When a mapping drone lands hard, its legs push up on a frame of two plates, 1.5 mm thick and 70 mm apart, while batteries and payload push down further in. This brace stands upright between the plates and carries about 1 kN of that shear. An M3 screw comes through each plate at either end, 36 mm from the brace's middle, and the lower plate has two slots, 4.2 mm long and 5.6 mm across, 30 mm either side of the middle, to hold it upright until the screws are in. Cables run past it; 640 are needed a year.

Shear between two plates wants diagonals, so the rib is a cross cut from 5 mm 6061 sheet. Each bar aims at the points where the screws pass through the plates, so the load runs along it and hardly bends the feet.

With 1 kN of shear, each bar takes about 0.7 kN, one pulled and one pushed. At 4 × 5 mm that is 36 MPa. The bars brace each other where they cross, which halves the length that could buckle.

The 5 mm thickness comes from the screws: it leaves 1 mm of metal each side of an M3 thread in the sheet's edge. Laser cutting gives the outline; the feet are then milled, and tapped right through their 5 mm height. Two tabs, 4 mm wide and 1.4 mm long, drop into the slots and end short of the plate's far face. The inner corners at the crossing and inside the feet are rounded to 3 mm; those beside the tabs stay sharp. The rib is tumbled, which takes the edge off for the cables.

CAD program (CadQuery, mm):

```python
"""Landing rib. It lies flat here: x and y count from its middle, y is up in the drone, and the tabs point down."""

import math
import cadquery as cq

LEAD_IN = 0.4
PLATE_T = 1.5
PLATE_GAP = 70
RIB_SPAN = 72
RIB_TAB = (6, 1.4)
RIB_CORNER = 3
LANDING_RIB_T, LANDING_RIB_BAR, LANDING_RIB_FOOT = 5, 4, (6, 5)  # foot: width, height
LANDING_TAB_W = 4
LANDING_TAB_SPAN = 60


def landing_rib_web():
    """Each bar aims at the points where two screws pass through the plates."""
    slope = math.degrees(math.atan2(PLATE_GAP + PLATE_T, RIB_SPAN))
    flat = (True, True, False)
    bar = cq.Workplane("XY").box(2 * RIB_SPAN, LANDING_RIB_BAR, LANDING_RIB_T, centered=flat)
    feet = (
        cq.Workplane("XY")
        .rarray(RIB_SPAN, PLATE_GAP - LANDING_RIB_FOOT[1], 2, 2)
        .rect(*LANDING_RIB_FOOT)
        .extrude(LANDING_RIB_T)
    )
    outline = cq.Workplane("XY").box(RIB_SPAN + LANDING_RIB_FOOT[0], PLATE_GAP, LANDING_RIB_T, centered=flat)
    web = (
        bar.rotate((0, 0, 0), (0, 0, 1), slope)
        .union(bar.rotate((0, 0, 0), (0, 0, 1), -slope))
        .union(feet)
        .intersect(outline)
    )
    web = (
        web.edges("|Z")
        .sort(lambda e: math.hypot(e.Center().x, e.Center().y))[:8]
        .fillet(RIB_CORNER)
    )

    tabs = (
        cq.Workplane("XY")
        .pushPoints([(s * LANDING_TAB_SPAN / 2, -(PLATE_GAP + RIB_TAB[1]) / 2) for s in (1, -1)])
        .rect(LANDING_TAB_W, RIB_TAB[1])
        .extrude(LANDING_RIB_T)
    )
    tab_roots = (
        cq.Workplane("XY")
        .pushPoints([
            (s * (LANDING_TAB_SPAN + RIB_SPAN - LANDING_TAB_W) / 4, -(PLATE_GAP - LANDING_RIB_FOOT[1]) / 2)
            for s in (1, -1)
        ])
        .rect((RIB_SPAN - LANDING_TAB_SPAN + LANDING_TAB_W) / 2, LANDING_RIB_FOOT[1])
        .extrude(LANDING_RIB_T)
    )
    return web.union(tab_roots).union(tabs).edges("|Z").edges("<Y").chamfer(LEAD_IN)


screw_holes = (
    cq.Workplane("XZ")
    .pushPoints([(s * RIB_SPAN / 2, LANDING_RIB_T / 2) for s in (1, -1)])
    .circle(3 / 2)
    .extrude(PLATE_GAP, both=True)
)
rib = landing_rib_web().cut(screw_holes)

result = rib
```
